We need the rear cross member of a grill's base frame, 150 a year. It ties a post to a side member, stands on one levelling foot and carries the rear of a sliding burner.

Measure x from its left end. There a 30 mm square closing plate is welded on. At x = 391 it butts against the flank of a 30 mm square side member, flush above and below. A foot boss, 25 mm in diameter, is welded underneath at x = 171, midway across the depth. The foot's M10 stud can stand 25 mm above the member's underside, when it is screwed right in.

Two lugs, each 30 mm wide, are welded to the rear face at x = 51 and 371. In the worst position, with the burner overhanging to the rear, they share 350 N. Hot fat and washing water reach the member.

The neighbours ask for a 30 mm square section, 391 mm long, with room inside for a stud. Stainless 304 box tube gives this with one saw cut at each end, and resists the washing water.

I take a 3 mm wall. If the foot alone supported the far lug, the moment would be 175 x 200 = 35,000 N mm. At the section weakened by the stud hole that is about 20 MPa. The wall is also thick enough for the welds to the boss and lugs.

One 12 mm hole goes through the bottom wall only, at x = 171, and leaves 1 mm around the M10 stud. The inner ceiling is 27 mm above the underside, so the stud's end keeps at least 2 mm clear. The top wall stays whole, and fat can't enter there.

The model, in build123d:

```python
"""Rear rail, in the base frame's coordinates: its left end is at x = -211, its rear face at y = 403 and its underside at z = 57."""

from build123d import *

CUT = Mode.SUBTRACT
FRAME_RIGHT, FRAME_REAR, FRAME_Z, FRAME_TUBE, FRAME_WALL = 210, 403, 57, 30, 3
POST_X1 = -213
FEET = [(170, 31), (-40, FRAME_REAR - FRAME_TUBE / 2)]
WAYS = {"+X": (1, 0, 0), "-X": (-1, 0, 0), "+Y": (0, 1, 0), "-Y": (0, -1, 0), "+Z": (0, 0, 1), "-Z": (0, 0, -1)}


def point(axis, level, u=0, v=0):
    """The point at that level on the axis; u and v are the other two coordinates, in the order x, y, z."""
    return Vector({"X": (level, u, v), "Y": (u, level, v), "Z": (u, v, level)}[axis[-1]])


def facing(way, origin=(0, 0, 0)):
    """A place whose z axis points that way."""
    return Plane(origin, x_dir=(0, 1, 0) if way[-1] == "X" else (1, 0, 0), z_dir=WAYS[way]).location


def corners(u0, u1, v0, v1, r=0):
    return [(u0, v0, r), (u1, v0, r), (u1, v1, r), (u0, v1, r)]


def outline(points):
    """A sketch through the corners (u, v), or (u, v, radius)."""
    with BuildSketch() as sketch:
        with BuildLine():
            Polyline(*[p[:2] for p in points], close=True)
        make_face()
        for u, v, radius in [p for p in points if len(p) > 2 and p[2]]:
            fillet(sketch.vertices().sort_by_distance((u, v, 0))[0], radius)
    return sketch.sketch


def prism(axis, points, start, end, mode=Mode.ADD, place=Location()):
    """An outline, extruded along the axis from start to end."""
    plane = {"X": Plane.YZ, "Y": Plane.XZ, "Z": Plane.XY}[axis]
    face = place * Pos(point(axis, start)) * plane.location * outline(points)
    extrude(face, end - start, dir=(place * Pos(point(axis, 1))).position - place.position, mode=mode)


def rods(axis, points, d, start, end, mode=Mode.ADD):
    with Locations(*[facing("+" + axis, point(axis, (start + end) / 2, *p)) for p in points]):
        Cylinder(d / 2, abs(end - start), mode=mode)


def holes(axis, points, d, start, end):
    rods(axis, points, d, start, end, CUT)


def box_tube(axis, u0, u1, v0, v1, wall, start, end):
    prism(axis, corners(u0, u1, v0, v1, wall + 1), start, end)
    prism(axis, corners(u0 + wall, u1 - wall, v0 + wall, v1 - wall, 1), start, end, CUT)


with BuildPart() as part:
    box_tube("X", FRAME_REAR - FRAME_TUBE, FRAME_REAR, FRAME_Z, FRAME_Z + FRAME_TUBE, FRAME_WALL, POST_X1 + 2, FRAME_RIGHT - FRAME_TUBE)
    holes("Z", FEET[1:], 12, FRAME_Z, FRAME_Z + FRAME_WALL)

result = part.part
```
